- Three of these set the height of a lid that hangs below a yoke. Each is turned by hand and must lift as well as lower the lid.
- Yoke: 7 mm thick, tapped M5 × 0.8. On top of it lie a 1 mm washer and a lock nut 13 mm high, which must have room to be slackened.
- Lid: a block with a 4.2 mm hole. A 0.8 mm thrust washer lies on top; below it the block is 6.5 mm thick, then a slot 2.5 high and 9 wide opens toward the lid's middle. The lid closes the slot's floor.
- The washer's top travels from 0 to 23 mm below the yoke.
- The screw turns freely in the block, with little end play.
- Load: up to 65 N along the axis.
- Solvent vapour; 360 a year.

To push and pull, the screw needs a shoulder above the block and a catch below it. The M5 thread ends in a shoulder on a 4 mm tip. A groove 3.2 across and 0.7 wide takes a spring clip, slid in through the slot. The groove's far flank lies 8.2 mm from the shoulder. Washer, block and a 0.6 mm clip fill 7.9, so 0.3 mm of end play remains. At 65 N the groove's core sees 65 / 8.0 = 8.1 MPa.

The tip is 9.5 mm long and ends 0.3 mm above the lid.

The thread has to span 23 mm of travel, the 7 mm yoke, the washer and the nut: 44 mm. I make it 48, so the nut can still back off at the lowest setting. The head is 19 across and 5.5 high, with a diamond knurl for fingers.

It is turned from 303, which cuts freely and resists solvent. The slender shank is cut in short lengths with the full bar behind it.

CAD program (build123d, mm):

```python
"""Adjuster. A knurled M5 thumb screw; the origin is the shoulder above its captive tip."""

from build123d import *

UP, DOWN = (Align.CENTER, Align.CENTER, Align.MIN), (Align.CENTER, Align.CENTER, Align.MAX)
EDGE = 0.5
LID_Z = 299
LID_T = 12
LID_TOP = LID_Z + LID_T
ADJUSTER_D = 5
ADJUSTER_L = 48
KNURL_D = 19
ADJUSTER_HEAD = 5.5
KNURL_TEETH, KNURL_ANGLE, KNURL_DEEP = 36, 30, 0.3  # diamond knurl, DIN 82 RGE 1.6
TIP_D = 4
TIP_L = 9.5
CLIP_GROOVE_D = 3.2
CLIP_T = 0.6
LID_BLOCK, THRUST_WASHER = (19, 26, 9), (4.3, 9, 0.8)  # the washer is ISO 7089
BLOCK_TOP = LID_TOP + LID_BLOCK[2]
ADJUSTER_Z = BLOCK_TOP + THRUST_WASHER[2]
CLIP_SLOT_H = 2.5
TIP_PLAY = 0.3  # end play of block and washer between shoulder and clip
CLIP_Z = LID_TOP + CLIP_SLOT_H - TIP_PLAY - CLIP_T
CLIP_GROOVE_W = 0.7
CLIP_GROOVE_TOP = CLIP_Z + CLIP_GROOVE_W - ADJUSTER_Z


def circle_of(radius, count, z=0, start=0):
    return [Rot(0, 0, start + 360 * k / count) * Pos(radius, 0, z) for k in range(count)]


def knurled_head(z, high):
    """A bevelled disc with two crossing sets of V grooves."""
    with BuildPart() as head:
        Cylinder(KNURL_D / 2, high)
        chamfer(head.edges().filter_by(GeomType.CIRCLE), 2 * EDGE)
        for hand in (-1, 1):
            with Locations(*[place * Rot(hand * KNURL_ANGLE, 0, -45) for place in circle_of(KNURL_D / 2 - KNURL_DEEP, KNURL_TEETH)]):
                Box(2 * KNURL_DEEP, 2 * KNURL_DEEP, high, align=(Align.MIN, Align.MIN, Align.CENTER), mode=Mode.SUBTRACT)
    return Pos(0, 0, z + high / 2) * head.part


with BuildPart() as screw:
    add(knurled_head(ADJUSTER_L, ADJUSTER_HEAD))
    Cylinder(ADJUSTER_D / 2, ADJUSTER_L, align=UP)
    Cylinder(TIP_D / 2, TIP_L, align=DOWN)
    with BuildSketch(Plane.XY.offset(CLIP_GROOVE_TOP)):
        Circle(TIP_D)
        Circle(CLIP_GROOVE_D / 2, mode=Mode.SUBTRACT)
    extrude(amount=-CLIP_GROOVE_W, mode=Mode.SUBTRACT)

result = screw.part
```
